Upper body half of an indoor toy tarantula; 100,000 a year. Datum: front swivel axis, y rearward, z from floor, mm.

- Lower shell: joint z 21 to y 28, rising to z 33 at y 58. Outline y −44 to 111; head 62 wide, abdomen 76.
- 2.3 self-tappers from below: (0, −27.3), (±23.4, 2), (±17.5, 31.5) at z 21; (±25.4, 83) at z 33.
- Locating pins ø1.6: (±35.2, 66), (±26.9, 94).
- Keep in eight ø3.4 leg pins: radius 27, z 19.2, bearings 56, 82, 108, 135° from ahead; 6 mm necks rock 7°.
- Feeler tabs: bearing 34°, 7.4 wide, top z 24.2; ø2.4 pegs, radius 24.5.
- Eyes ø3.9 at (±5.7, −24); carrier top z 41, holes (±7, −14).
- Tail window 16 x 3.5 from y 101.5; ears' top z 44.8, holes (±8.5, 97).
- Hold down switch, top z 19.9, (−22.8, 47).
- Guide two 1 mm leads above gears.
- Height limit 85; dark, hairy look; parcel knocks.

The shell has to look like an animal and close a crowded body, so one ABS moulding does both. ABS takes a matt coat well and stands knocks. Walls are 1.5 mm, and the back rises to 74 mm.

The body is widest at the joint. Eye holes, window opening, ribs and bosses all run upright, so the mould opens straight, without slides.

Above each leg a pair of 1.2 mm ribs, 6.5 mm apart, comes down to z 21. That is 0.1 mm above the pin's top: it can't climb out, yet it turns freely. Notches in the rim up to z 24 let the necks rock.

Screw bosses are 4.7 mm across with 1.9 mm pilots. Four sockets take the locating pins, so the long abdomen rim lines up between screws. Eye carrier and window sit on posts with 2 mm pegs, for gluing. A ribbed foot holds the switch down, and two forks under the head's roof carry the leads.

CAD program (CadQuery, mm):

```python
"""Top shell."""

import math
import cadquery as cq

WALL = 1.5
DRAFT = 0.75
LEAD = 0.3  # lead-in chamfer of bores and pegs
SEAM_HEAD, SEAM_TAIL = 21, 33  # height of the seam between the shells
RAMP_FROM, RAMP_TO = 28, 58  # it climbs over the waist
BODY = [  # y, half width, belly, back, fullness above and below the seam, depth of the head's dimple
    (-31, 0, 21, 21, 2.5, 3, 0),
    (-29, 14, 11, 44, 2.5, 3.5, 0),
    (-25, 20.5, 8, 51.5, 2.5, 4.2, 0.8),
    (-18, 26, 6.5, 57, 2.5, 4.8, 2),
    (-10, 29.5, 6.5, 59, 2.5, 5, 3.8),
    (0, 31, 6.5, 59, 2.5, 5, 3.8),
    (8, 31, 6.5, 57.5, 2.5, 5, 2),
    (16, 29.5, 6.5, 55.5, 2.5, 4.8, 0.5),
    (24, 26.5, 6.5, 53, 2.4, 4.4, 0),
    (31, 23.5, 6.5, 59.5, 2.1, 4, 0),
    (37, 25.5, 6.5, 65.5, 2.1, 3.5, 0),
    (44, 30.5, 6.5, 70, 2.2, 3.1, 0),
    (54, 35, 6, 73, 2.2, 2.8, 0),
    (65, 38, 6, 74, 2.2, 2.6, 0),
    (75, 38, 7, 72, 2.2, 2.6, 0),
    (85, 35, 10, 67, 2.2, 2.6, 0),
    (95, 28.5, 15.5, 59.5, 2.2, 2.4, 0),
    (102, 20, 21, 51.5, 2.2, 2.2, 0),
    (106, 11.5, 26, 43.5, 2.1, 2.1, 0),
    (108, 0, 33, 33, 2, 2, 0),
]
DIMPLE_HALF = 6.5
FANG_X = 6.6
FANG = [  # z, half width, front y, back y
    (11, 0, -38, -38), (12.5, 3.6, -41.5, -34.5), (15, 5.5, -43, -31), (18, 6.9, -43.5, -26.5), (21, 7.6, -43.8, -23),
    (26, 7.4, -43, -22.9), (31, 7.1, -41.5, -22.8), (36, 6.6, -39, -22.7), (41, 5.5, -35, -22.6), (45, 3.8, -30.5, -22.5), (47, 0, -24, -24),
]
TAIL_TAB = [(26, 0, 101, 101), (28.5, 6.5, 97, 108.5), (33, 8.3, 96, 110.7), (37.5, 6.8, 97, 108.5), (40.5, 0, 101, 101)]
SCALLOPS = {"palp": 30.3, "first": 29.9, "second": 29, "third": 30.4, "fourth": 34.2}  # a hollow in the belly's edge under each limb: way out from the front swivel axis
SCALLOP_Z, SCALLOP_R, SCALLOP_DEEP, SCALLOP_SLOPE = 10, 20, 1.4, 42
LIMBS = {"first": 56, "second": 82, "third": 108, "fourth": 135, "palp": 34}  # bearing from straight ahead
LEGS = ("first", "second", "third", "fourth")
SIDES = {"left": 1, "right": -1}
EYE_X = 5.7
EYE_Y = -24
EYE_D = 3.9
WINDOW_HALF, WINDOW_FROM, WINDOW_TO, WINDOW_Z = 8, 101.5, 105, 43.5  # infrared window in the tail
PIVOT_R = 27
NECK_R = 3
RIB_GAP = 2 * NECK_R + 0.5
RIB = 1.2
RIB_FROM = 23.5
NOTCH_HIGH = 24
PALP_PEG_R, PALP_PEG_D, PALP_TAB_W, PALP_TAB_T, PALP_TAB_Z = 24.5, 2.4, 7.4, 4.4, 19.8
SWITCH_X, SWITCH_Y, SWITCH_Z = -22.8, 47, 16.4  # the middle of its underside
SWITCH_H = 3.5
LENS_Z, LENS_T, LENS_PEGS = 41, 1.3, [(7, -14), (-7, -14)]
WIRE_CLIPS, WIRE_D = [(-6, 48.5), (24, 46.5)], 1  # y and foot of two forks under the head's roof, which keep the lamps' leads off the gears
WINDOW_PEGS, PEG_D = [(8.5, 97), (-8.5, 97)], 2
DOWELS, DOWEL_D = [(35.2, 66), (-35.2, 66), (26.9, 94), (-26.9, 94)], 1.6  # pins on the chassis' rim, sockets in the top shell
PILOT_D = 1.9
BOSS_D = 4.7
PILOT_DEEP = 12
PILOT_DRAFT = 0.6
SHELL_SCREWS = [(0, -27.3, SEAM_HEAD), *((s * x, y, z) for x, y, z in ((23.4, 2, SEAM_HEAD), (17.5, 31.5, SEAM_HEAD), (25.4, 83, SEAM_TAIL)) for s in (1, -1))]  # x, y, height of the joint


def running(lengths):
    """Running totals, from 0."""
    totals = [0]
    for length in lengths:
        totals.append(totals[-1] + length)
    return totals


def eased(rows, count):
    """count + 1 rows at even steps, on curves that pass through the given rows and never overshoot them."""
    steps = [math.hypot(b[0] - a[0], max(abs(v - u) for u, v in zip(a[1:4], b[1:4]))) for a, b in zip(rows, rows[1:])]
    rates = [[(v - u) / h for u, v in zip(a, b)] for a, b, h in zip(rows, rows[1:], steps)]
    slopes = [[2 * p * q / (p + q) if p * q > 0 else 0 for p, q in zip(a, b)] for a, b in zip(rates, rates[1:])]
    slopes = [[0, *rates[0][1:]], *slopes, [0, *rates[-1][1:]]]  # round ends
    starts, out = running(steps), []
    for i in range(count + 1):
        s = starts[-1] * i / count
        k = min(sum(start <= s for start in starts), len(steps)) - 1
        t, h = (s - starts[k]) / steps[k], steps[k]
        out.append([(1 + 2 * t) * (1 - t) ** 2 * a + t * (1 - t) ** 2 * h * p + t * t * (3 - 2 * t) * b + t * t * (t - 1) * h * q for a, b, p, q in zip(rows[k], rows[k + 1], slopes[k], slopes[k + 1])])
    return out


def row_at(rows, place):
    """The row whose first size is place; beyond the ends, the end row."""
    k, last = 1, len(rows) - 1
    while k < last:
        middle = (k + last) // 2
        if rows[middle][0] <= place:
            k = middle + 1
        else:
            last = middle
    t = min(max((place - rows[k - 1][0]) / (rows[k][0] - rows[k - 1][0]), 0), 1)
    return [u + (v - u) * t for u, v in zip(rows[k - 1], rows[k])]


def spaced(rows, step):
    """Of many close rows, those that lie a step apart, and closer where the width changes fast."""
    run = running(math.hypot(b[0] - a[0], 1.5 * (b[1] - a[1]), *(0.6 * (v - u) for u, v in zip(a[2:4], b[2:4]))) for a, b in zip(rows, rows[1:]))
    count, table = max(round(run[-1] / step), 10), [[s, *row] for s, row in zip(run, rows)]
    return [row_at(table, run[-1] * k / count)[1:] for k in range(count + 1)]


def inset(rows, wall):
    """Close rows (place, half width, low, high, ...) of a body with round ends, one wall further in."""
    fine = eased(rows, 1500)
    lines = []
    for i, way in ((1, 1), (2, -1), (3, 1)):
        line = []
        for a, p, b in zip(fine, fine[1:], fine[2:]):
            along, across = b[0] - a[0], b[i] - a[i]
            length = math.hypot(along, across) * way
            point = (p[0] + wall * across / length, p[i] - wall * along / length)
            if point[0] > fine[0][0] + wall and (not line or point[0] > line[-1][0]):
                line.append(point)
        lines.append(line)
    first, last = fine[0][0], fine[-1][0]
    places = [first + wall + (row[0] - first) * (1 - 2 * wall / (last - first)) for row in fine]
    inner = [[s, *(row_at(line, s)[1] for line in lines), *row_at(fine, s)[4:]] for s in places]
    return [row for row in inner if row[1] > 0.7 and row[3] - row[2] > 1.4]


def oval(half, low, mid, high, n_above, n_below, count, lean=0.0):
    """Points (across, up) evenly round a section that is widest at mid. n: 2 an ellipse, 5 nearly square."""
    fine = []
    for k in range(241):
        c, s = math.sin(k * math.pi / 240), -math.cos(k * math.pi / 240)
        n, reach = (n_above, high - mid) if s > 0 else (n_below, mid - low)
        r = (abs(c) ** n + abs(s) ** n) ** (-1 / n)
        fine.append((r * c * (half - min(lean * reach, half / 4) * abs(r * s)), mid + r * s * reach))
    table = [[s, *p] for s, p in zip(running(map(math.dist, fine, fine[1:])), fine)]
    side = [row_at(table, table[-1][0] * k / count)[1:] for k in range(count + 1)]
    return side + [(-u, v) for u, v in side[-2:0:-1]]


def ring(points):
    edge = cq.Edge.makeSpline([cq.Vector(*p) for p in points], periodic=True, parameters=list(range(len(points) + 1)))
    return cq.Wire.assembleEdges([edge])


def seam_z(y):
    return row_at([(RAMP_FROM, SEAM_HEAD), (RAMP_TO, SEAM_TAIL)], y)[1]


def trunk(wall):
    """Head, waist and abdomen in one loft."""
    sections = []
    for y, half, low, high, above, below, dimple in spaced(inset(BODY, wall), 4.5):
        mid = sum(seam_z(y + k) for k in range(-4, 5)) / 9
        points = oval(half, low, mid, high, above, below, 22, 0.02)
        sections.append(ring([(x, y, z - dimple * math.exp(-((x / DIMPLE_HALF) ** 2)) * (z > mid)) for x, z in points]))
    return cq.Solid.makeLoft(sections)


def lobe(rows, x, n, wall):
    """A fang or the tail's tab: level sections, one above the other."""
    return cq.Solid.makeLoft([ring([(x + v, (y0 + y1) / 2 - u, z) for u, v in oval((y1 - y0) / 2, -half, 0, half, n, n, 10)]) for z, half, y0, y1 in spaced(inset(rows, wall), 2.2)])


def scallops(wall):
    slope, back = math.radians(SCALLOP_SLOPE), SCALLOP_R - SCALLOP_DEEP
    balls = []
    for limb, out in SCALLOPS.items():
        centre = (out + back * math.cos(slope), 0, SCALLOP_Z - back * math.sin(slope))
        ball = cq.Workplane(origin=centre).sphere(SCALLOP_R + wall).val()
        balls += round_the_head([ball], [limb])
    return balls


def skin(wall=0.0):
    """The outside of the body; with a wall, the room inside it."""
    fang = lobe(FANG, FANG_X, 2, wall)
    body = trunk(wall).cut(*scallops(wall)).fuse(fang).fuse(fang.mirror("YZ")).fuse(lobe(TAIL_TAB, 0, 3.5, wall))
    return body.Solids()[0]


def beyond_seam():
    """All that lies above the seam."""
    line = [(y, seam_z(y)) for y in (-70, RAMP_FROM, RAMP_TO, 135)] + [(135, 110), (-70, 110)]
    return cq.Workplane("YZ", origin=(-70, 0, 0)).polyline(line).close().extrude(140)


def turned_to(limb, side):
    """From a limb's own frame, x outward, to its place round the head."""
    return cq.Location((0, 0, 0), (0, 0, 1), SIDES[side] * LIMBS[limb] - 90)


def growth(root, tip):
    return abs(tip - root) * math.tan(math.radians(DRAFT))


def post(x, y, root, tip, d):
    """A drafted boss that hangs from its root, d across at its tip."""
    return cq.Solid.makeCone(d / 2 + growth(root, tip), d / 2, root - tip, cq.Vector(x, y, root), cq.Vector(0, 0, -1))


def pilot(x, y, mouth, deep, d=PILOT_D):
    """A cored hole, d across at its mouth."""
    return cq.Solid.makeCone(d / 2, d / 2 - deep * math.tan(math.radians(PILOT_DRAFT)), deep, cq.Vector(x, y, mouth))


def lead_in(x, y, mouth, d):
    """The chamfer at a hole's mouth."""
    return cq.Solid.makeCone(d / 2 + LEAD, d / 2 - LEAD, 2 * LEAD, cq.Vector(x, y, mouth))


def bore(x, y, mouth, deep, d):
    """A straight hole with a lead-in."""
    return cq.Solid.makeCylinder(d / 2, deep, cq.Vector(x, y, mouth)).fuse(lead_in(x, y, mouth, d))


def peg(x, y, root, tip, d):
    """A pin that hangs from its root, chamfered at its tip."""
    return cq.Workplane(origin=(x, y, tip)).circle(d / 2).extrude(root - tip).faces("<Z").edges().chamfer(LEAD).val()


def slab(x0, x1, y0, y1, root, tip):
    """A drafted rib, pad or pocket, with these sizes at its tip."""
    more = growth(root, tip)
    return (
        cq.Workplane(origin=((x0 + x1) / 2, (y0 + y1) / 2, root))
        .rect(abs(x1 - x0) + 2 * more, abs(y1 - y0) + 2 * more)
        .workplane(offset=tip - root)
        .rect(abs(x1 - x0), abs(y1 - y0))
        .loft(ruled=True)
        .val()
    )


def wire_clip(y, z):
    slot = cq.Workplane(origin=(0, y, z + 1)).box(WIRE_D, 4, 4).val()
    return slab(-1.7, 1.7, y - 0.6, y + 0.6, 62, z).cut(slot)


def round_the_head(shapes, limbs=LEGS):
    return [shape.moved(turned_to(limb, side)) for limb in limbs for side in SIDES for shape in shapes]


def pivot_ribs(start, root, tip):
    return round_the_head([slab(start, 38, s * RIB_GAP / 2, s * (RIB_GAP / 2 + RIB), root, tip) for s in (1, -1)])


def leg_notches(root, tip, wide):
    return round_the_head([slab(PIVOT_R, 39, -wide / 2, wide / 2, root, tip)])


def palp_notches(root, tip):
    half = PALP_TAB_W / 2 + 0.05
    return round_the_head([slab(PALP_PEG_R, 36, -half, half, root, tip)], ["palp"])


def palp_pegs():
    return [(turned_to("palp", side) * cq.Location((PALP_PEG_R, 0, 0))).toTuple()[0][:2] for side in SIDES]


def top_notches():
    """Where legs and palps pass the rim."""
    return leg_notches(SEAM_HEAD - 2, NOTCH_HIGH, RIB_GAP + 0.2) + palp_notches(SEAM_HEAD - 2, PALP_TAB_Z + PALP_TAB_T + 0.05)


def window_prism():
    root, tip = 35, 58
    more = growth(root, tip)
    wide, deep = 2 * WINDOW_HALF, WINDOW_TO - WINDOW_FROM
    at_root = cq.Sketch().rect(wide + 2 * more, deep + 2 * more).vertices().fillet(1 + more)
    at_tip = cq.Sketch().rect(wide, deep).vertices().fillet(1)
    return (
        cq.Workplane(origin=(0, (WINDOW_FROM + WINDOW_TO) / 2, root))
        .placeSketch(at_root, at_tip.moved(cq.Location((0, 0, tip - root))))
        .loft(ruled=True)
    )


def group(shapes):
    return cq.Workplane().newObject(shapes)


tab_top = PALP_TAB_Z + PALP_TAB_T + 0.05
above = beyond_seam().val()
shell = (
    beyond_seam()
    .cut(group([skin(WALL)]))
    .union(group([rib.intersect(above) for rib in pivot_ribs(RIB_FROM, 56, SEAM_HEAD)]))
    .union(group([post(x, y, 70, z, BOSS_D) for x, y, z in SHELL_SCREWS]))
    .union(group([post(x, y, 60, tab_top, PALP_PEG_D + 2.4) for x, y in palp_pegs()]))
    .union(group([post(x, y, 55, SEAM_TAIL, 3.8) for x, y in DOWELS]))
)
for pegs, z in ((LENS_PEGS, LENS_Z), (WINDOW_PEGS, WINDOW_Z + LENS_T)):  # posts for the eye lens and the window
    shell = shell.union(group([post(x, y, 65, z, 3.4) for x, y in pegs] + [peg(x, y, z, z - LENS_T - 0.5, PEG_D) for x, y in pegs]))
shell = (
    shell.union(group([wire_clip(y, z) for y, z in WIRE_CLIPS]))
    .union(group([slab(-40, SWITCH_X - 0.8, SWITCH_Y - 0.7, SWITCH_Y + 0.7, 65, seam_z(SWITCH_Y) + 0.6)]))  # a rib on the wall
    .union(group([slab(SWITCH_X - 3.6, SWITCH_X - 0.95, SWITCH_Y - 0.55, SWITCH_Y + 0.55, 33, SWITCH_Z + SWITCH_H + 0.1)]))  # its foot holds the switch down
    .cut(group([pilot(x, y, z, PILOT_DEEP) for x, y, z in SHELL_SCREWS]))
    .cut(group([pilot(x, y, tab_top, 8, PALP_PEG_D + 0.2).fuse(lead_in(x, y, tab_top, PALP_PEG_D + 0.2)) for x, y in palp_pegs()]))
    .cut(group([bore(x, y, SEAM_TAIL, 3, DOWEL_D + 0.2) for x, y in DOWELS]))
    .cut(group(top_notches()))
    .cut(cq.Workplane(origin=(0, 0, LENS_Z - 3)).pushPoints([(EYE_X, EYE_Y), (-EYE_X, EYE_Y)]).circle((EYE_D + 0.2) / 2).extrude(60 - (LENS_Z - 3)))
    .cut(window_prism())
    .intersect(group([skin()]))
)

result = shell
```
